The outer arm of a folding drone joins a hinge to a motor mount. Datum: the arm's inner end, z running outward.

- Hinge socket: 35.3 mm bore, over z = 0 to 33. The arm is glued in, and the glue fills the play. Rivets 3.2 mm in diameter enter from both sides at z = 26.
- Motor mount: a split collar of 35 mm bore, over the last 39 mm. The rotor's axis is at z = 415, 58 mm beyond the arm's end. A 3.2 mm rivet from below, 22.5 mm from that end, sets the rotor upright.
- A locking sleeve with a 39.3 mm lip slides along the outside.
- A cable with slack for folding lies inside, and its plug needs 18.5 mm.
- Load: 159 N upward at the rotor, with 5 N m of motor torque about the vertical.
- Spray mist and washing.
- 2,400 a year.

With 35 mm seats at both ends, a plain tube does the job, so this is stock tube sawn to length: 415 − 58 = 357 mm.

The worst bending is at the socket's mouth: 159 N × 382 mm = 60.7 N m. A 1.2 mm wall gives a section modulus of 1,041 mm³ and 58 MPa, far below what 7075-T6 bears. The rotor rises about 2.3 mm at that load. The wall leaves 32.6 mm inside, enough for the plug and for waves of slack cable.

The inner end has a 3.3 mm rivet hole through each side wall, near the neutral axis. The outer end has one hole in the underside, at 334.5 mm. All three are drilled in one jig, because the angle between the two ends decides whether the rotor stands upright. Anodising protects the tube from the spray.

CAD program (OpenSCAD, mm):

```openscad
// Arm tube. z runs outward from its inner end; +x points down.

$fn = 96;
eps = 0.1;

ROTOR_R = 815;
HINGE_R = 380;
TUBE_D = 35;
TUBE_WALL = 1.2;
TUBE_SEAT_X = 20;
RIVET_XS = [-38, 46];
RIVET_HOLE = 3.3;
COLLAR_SEAT = -58;
EAR_XS = [-88, -73];
COLLAR_RIVET_X = (EAR_XS[0] + EAR_XS[1]) / 2;  // under the collar: it sets the rotor upright and keeps the mount on its tube
TUBE_L = ROTOR_R + COLLAR_SEAT - HINGE_R - TUBE_SEAT_X;

// A hole through one wall of the tube, on the side that angle points to.
module wall_hole(z, angle, size) {
    translate([0, 0, z])
        rotate([0, 90, angle])
            cylinder(d = size, h = TUBE_D);
}

// A hole through both walls of a tube.
module cross_hole(z, angle, size) {
    for (a = [angle, angle + 180])
        wall_hole(z, a, size);
}

difference() {
    cylinder(d = TUBE_D, h = TUBE_L);
    translate([0, 0, -eps])
        cylinder(r = TUBE_D / 2 - TUBE_WALL, h = TUBE_L + 2 * eps);
    cross_hole(RIVET_XS[1] - TUBE_SEAT_X, 90, RIVET_HOLE);
    wall_hole(TUBE_L + COLLAR_RIVET_X - COLLAR_SEAT, 0, RIVET_HOLE);
}
```
